To level a vibration isolation table, a foot in each leg is screwed in or out, and this piece is the fixed thread it turns in, held in a 30 mm hole in the leg's 8 mm steel base plate. The foot has an M20 x 1.5 thread that rises 40 mm from the top of its pad, and a stop clip 43 mm above the pad; the pad must come up level with the plate's underside, and the foot must then have 13 mm of travel before the clip stops it. The floor pushes up with 2.2 kN, of which 1.94 kN comes from the floating top and 0.27 kN from the frame, and there is room for a radius of 39 mm round the foot's axis; 600 a year.

The pad stops against one end of the boss and the clip against the other, so the travel sets its length: 43 - 13 = 30 mm. With the foot fully out, about 25 mm of thread is still engaged. That is more than the screw's diameter, and keeps the foot from rocking.

It is turned from S235 bar, which welds readily to the base plate. A pilot of 29.5 mm, 8 mm long, centres it in the hole. A 36 mm shoulder rests on top of the plate and brings the lower end flush with the underside.

The floor's force lifts the shoulder off the plate, so the weld round its rim carries the load: 2200 N over π x 36 = 113 mm is 19 N per millimetre of weld. The rim leaves 21 mm of the free radius for the torch. Both ends of the thread are chamfered 0.5 mm.

The model, in CadQuery:

```python
"""Foot boss."""

import cadquery as cq

EDGE = 0.5  # chamfer on turned edges
CUT_PLAY = 0.5  # across a fit that has a laser-cut or folded side
BASE_T = 8
FOOT_THREAD = 20
FOOT_BOSS_D, FOOT_BOSS_PILOT, FOOT_BOSS_H = 36, 30, 22

r, outer, pilot, top = FOOT_THREAD / 2, FOOT_BOSS_D / 2, (FOOT_BOSS_PILOT - CUT_PLAY) / 2, BASE_T + FOOT_BOSS_H

result = (
    cq.Workplane("XZ")
    .polyline(
        [
            (r, EDGE),
            (r + EDGE, 0),
            (pilot - 1, 0),
            (pilot, 1),
            (pilot, BASE_T),
            (outer, BASE_T),
            (outer, top - 1),
            (outer - 1, top),
            (r + EDGE, top),
            (r, top - EDGE),
        ]
    )
    .close()
    .revolve(360, (0, 0, 0), (0, 1, 0))
)
```
